The core and coils of a transformer hang from its cover on four M20 rods. Each rod pulls up on the top flange of a steel channel, which would bend; this part stiffens the channel there.

- Channel: mild steel, 6.35 mm thick. Its flanges are 114.3 mm apart inside and reach 57.15 mm out from the web's inner face.
- Rod: its axis is 31.65 mm from that face. Its washers are 37 mm across.
- Room along the channel, from the rod's axis toward the channel's end: free from 19 to 41 mm.
- Load: the lift of 19 kN may hang on two rods, so 9.5 kN at one rod.
- It works in transformer oil at about 80 °C, and nothing may come loose in it.
- Yearly need: 1200.

Alone, the flange is a cantilever. If the pull spreads over 100 mm of its length, the root sees 9500 x 31.65 x 6 / (100 x 6.35²) = 447 MPa, far above the 235 MPa yield of mild steel. A plate across the channel, welded to web and flanges close to the rod, takes that bending into the web.

It is laser-cut from 6.35 mm S235, which welds readily to the channel. It stands 54 mm out, well past the rod's line, and ends 3 mm inside the flange edges. At 113.3 mm high it has 0.5 mm of play at each flange, so it slides in before welding.

Its two corners at the web are cut off by 8 mm. That leaves 97.3 mm of height at the web. Even with the whole pull on the rib, the stress there is 9500 x 31.65 / 10,020 mm³ = 30 MPa. Oil-proof paint covers it together with the channel.

CAD program (FreeCAD, mm):

```python
"""Hanger rib."""

import FreeCAD as App
import Part
from FreeCAD import Vector

PLATE = 6.35
CLAMP_H = 127
CLAMP_WALL = 6.35
RIB_GAP = 0.5
RIB_H = CLAMP_H - 2 * (CLAMP_WALL + RIB_GAP)  # what is welded between the flanges
RIB_OUT = 54
RIB_SNIPE = 8
RIB_R = 3


def corners(shape, x):
    """The edges through the plate's thickness at x."""
    return [e for e in shape.Edges if abs(e.CenterOfMass.x - x) < 0.01 and abs(e.CenterOfMass.z) < 0.01]


out = RIB_OUT

half = RIB_H / 2
rib = Part.makeBox(out, RIB_H, PLATE, Vector(0, -half, -PLATE / 2))
rib = rib.makeChamfer(RIB_SNIPE, corners(rib, 0))
rib = rib.makeFillet(RIB_R, corners(rib, out))

result = rib
Part.show(result)
```
